- The right side rail of a simulator's cockpit: the edge that a driver climbs over and leans on, and a main member between its rear and front supports.
- Datum: floor level amid the machine; x right, y forward, z up, in mm.
- Rear: it is let into the top of a 50 mm square beam at y −754, with its axis at x 248, z 764, and ends about 100 mm behind that.
- Front: it meets a round hoop, 45 mm across with a 2.5 mm wall, end to end at (287, 661, 788), running forward, slightly down and inward. The hoop goes on to a support at y 754.
- A side panel hangs from a straight stretch that runs back from that joint to about (333, 385, 850).
- Drivers climb in near y 20, where its top should be below 720.
- Load: 1,200 N downward anywhere, from a person's weight.
- Indoors, in full view; 60 a year.

The path dips for the driver and rises for the panel, so I bend it from one tube: no joints under the hands, and only two places where it is held. It is S235, 45 mm across with a 2.5 mm wall.

At worst the weight sits midway between supports 1,508 mm apart. With free ends that is 452 N m on a section of 3,360 mm³, or 135 MPa, well below the steel's 235.

Two bends are enough, one at the dip and one at the peak. Both have a 90 mm radius, twice the diameter, so one die does both, and both come out at 42°. The second is turned 29° out of the first one's plane, because the rail also runs inward toward its ends. Between them 354 mm stays straight for the clamp. The cut length is about 1,604 mm. At the dip the rail's top is at 670 mm.

CAD program (build123d, mm):

```python
"""Right rail. Its origin is the middle of its rear end, which lies at (230, -856, 780) from the brief's datum; the axes point the same way."""

import math
from build123d import *

RAIL_D, RAIL_WALL, RAIL_R = 45, 2.5, 90
RAIL_TAIL, RAIL_KNEE, RAIL_PEAK, RAIL_NOSE = Vector(230, -856, 780), Vector(383, 20, 641), Vector(333, 385, 850), Vector(206, 1152, 677)
RAIL_SEAM = RAIL_PEAK + (RAIL_NOSE - RAIL_PEAK) * 0.36


def sin(angle):
    return math.sin(math.radians(angle))


def tan(angle):
    return math.tan(math.radians(angle))


def sided(point, side):
    return Vector(side * point.X, point.Y, point.Z)


def rounded_edges(points, radii, closed):
    """Lines through the points, with an arc of its radius in each corner."""
    corners = []
    for k, (p, r) in enumerate(zip(points, radii)):
        if not r:
            corners.append((p, None, p))
            continue
        a, b = (points[k - 1] - p).normalized(), (points[(k + 1) % len(points)] - p).normalized()
        half = a.get_angle(b) / 2
        corners.append((p + a * r / tan(half), p + (a + b).normalized() * r * (1 / sin(half) - 1), p + b * r / tan(half)))
    edges = []
    for k, (start, middle, end) in enumerate(corners):
        if middle is not None:
            edges.append(Edge.make_three_point_arc(start, middle, end))
        following = corners[(k + 1) % len(corners)][0]
        if (closed or k < len(corners) - 1) and (following - end).length > 1e-6:
            edges.append(Edge.make_line(end, following))
    return edges


def disc(x, y, diameter):
    return Face(Wire.make_circle(diameter / 2, Plane((x, y, 0))))


def cut_out(face, *windows):
    with BuildSketch() as sketch:
        add(face)
        for window in windows:
            add(window, mode=Mode.SUBTRACT)
    return sketch.sketch.face()


def rail_points(side):
    return [sided(p, side) for p in (RAIL_TAIL, RAIL_KNEE, RAIL_PEAK, RAIL_SEAM)]


points = rail_points(1)
d = RAIL_D
wall = RAIL_WALL
radius = RAIL_R

path = rounded_edges([p - points[0] for p in points], (0, radius, radius, 0), False)
section = cut_out(disc(0, 0, d), disc(0, 0, d - 2 * wall))
with BuildPart() as part:
    sweep(Plane(path[0] @ 0, z_dir=path[0] % 0) * section, Wire(path))

result = part.part
```
